Under the rear of a small two-wheeled platform we need a holder for its 12 V socket and power switch. It has a second job. With the power off the platform tips backward, and this part must stop it before 35 degrees, so that it doesn't land on its plugs.

Measure from the axle, which is 32.5 mm above the floor. The deck's underside is 25 mm above the axle. Two countersunk M3 screws come down through the deck 32.5 mm behind the axle, 34 mm apart, and stand 3.6 mm out below it. The deck ends 57.5 mm behind the axle, the motors at 18 mm. The tyres leave 73 mm between them.

The socket has an 8 mm threaded neck and a 10 mm flange. The switch snaps into a 19.2 x 12.9 mm opening in 2 mm sheet, and its bezel is 21 x 15 mm. Together they weigh 8 g and reach up to 17 mm forward of the panel's outer face.

The platform is nose-heavy: the complete unit should weigh about 30 g, some 40 mm behind the axle. We build 500 a year.

One angle can do all of it: a flange under the deck, and a wall that carries the fittings and reaches down as a stop. The wall's outer face is 42 mm behind the axle and ends 38 mm below the deck, 13 mm below the axle. At 30 degrees its lower edge is 13 cos 30° + 42 sin 30° = 32.3 mm below the axle, so it meets the floor there. The power plug then points at the floor too. If it is straight, 10 mm thick and stands out more than 30 mm behind the wall, it touches before the feet do: 73 sin 30° - 5 cos 30° = 32.2 mm at 31 mm. So the platform needs a shorter plug, or an angled one with its lead to the side. The middle is cut away 13 mm high, which leaves two feet, each 7 mm wide.

Weight settles the material. In 2 mm steel the 44 mm wide panel weighs about 22 g, or 30 g with its fittings. Aluminium would give half of that and leave the platform nose-heavy.

The 2 mm sheet also suits the switch's snaps. It gives the deck screws four turns of M3 in the flange, so no nuts are needed. Socket and switch sit side by side, 15 mm below the deck. The panel is laser-cut and bent, tapped and zinc-plated.

The model, in CadQuery:

```python
"""Inlet panel, drawn upside down: z runs down from the deck's underside, and y runs forward from the wall's outer face, 42 mm behind the axle.
Its flange lies on z = 0 along +y, and its wall stands at y = 0."""

import cadquery as cq

M3 = 3
SHEET_T, SHEET_R, SHEET_CORNER = 2, 2, 2  # thickness, inner bend radius, corners of the flange
INLET_W = 44
INLET_H = 38
INLET_FLANGE = 14
INLET_CORNER = 3
INLET_DROP = 15
INLET_PITCH, INLET_REACH = 34, 9.5
FOOT_W, FOOT_H = 7, 13  # two feet stop a fall to the rear; the panel's weight brings the centre of mass over the axle
JACK_X = -12.5
JACK_D = 8
SWITCH_X = 9
SWITCH_W = 19
SWITCH_H = 12.7
PANEL_PLAY = 0.2


def angle_section(plane, thickness, radius, foot, upright):
    """A strip bent square: its outer corner at the origin, its foot along x and its upright along y."""
    bend = radius + thickness
    return (
        cq.Workplane(plane)
        .moveTo(bend, 0)
        .lineTo(foot, 0)
        .lineTo(foot, thickness)
        .lineTo(bend, thickness)
        .tangentArcPoint((thickness, bend), relative=False)
        .lineTo(thickness, upright)
        .lineTo(0, upright)
        .lineTo(0, bend)
        .tangentArcPoint((bend, 0), relative=False)
        .close()
    )


panel = angle_section("YZ", SHEET_T, SHEET_R, INLET_FLANGE, INLET_H).extrude(INLET_W / 2, both=True)

notch = (
    cq.Workplane("XY", origin=(0, 0, INLET_H - FOOT_H))
    .box(INLET_W - 2 * FOOT_W, 2 * SHEET_T, FOOT_H, centered=(True, True, False))
)
panel = (
    panel.cut(notch)
    .edges("|Y")
    .edges(cq.selectors.BoxSelector((-INLET_W, -1, INLET_H - FOOT_H - 1), (INLET_W, SHEET_T + 1, INLET_H + 1)))
    .fillet(INLET_CORNER)
    .faces(">Y")
    .edges("|Z")
    .fillet(SHEET_CORNER)
)

openings = (
    cq.Workplane("XZ")
    .moveTo(JACK_X, INLET_DROP)
    .circle((JACK_D + PANEL_PLAY) / 2)
    .moveTo(SWITCH_X, INLET_DROP)
    .rect(SWITCH_W + PANEL_PLAY, SWITCH_H + PANEL_PLAY)
    .extrude(-SHEET_T)
)
screw_holes = (
    cq.Workplane("XY")
    .center(0, INLET_REACH)
    .rarray(INLET_PITCH, 1, 2, 1)
    .circle(M3 / 2)
    .extrude(SHEET_T)
)

result = panel.cut(openings).cut(screw_holes)
```
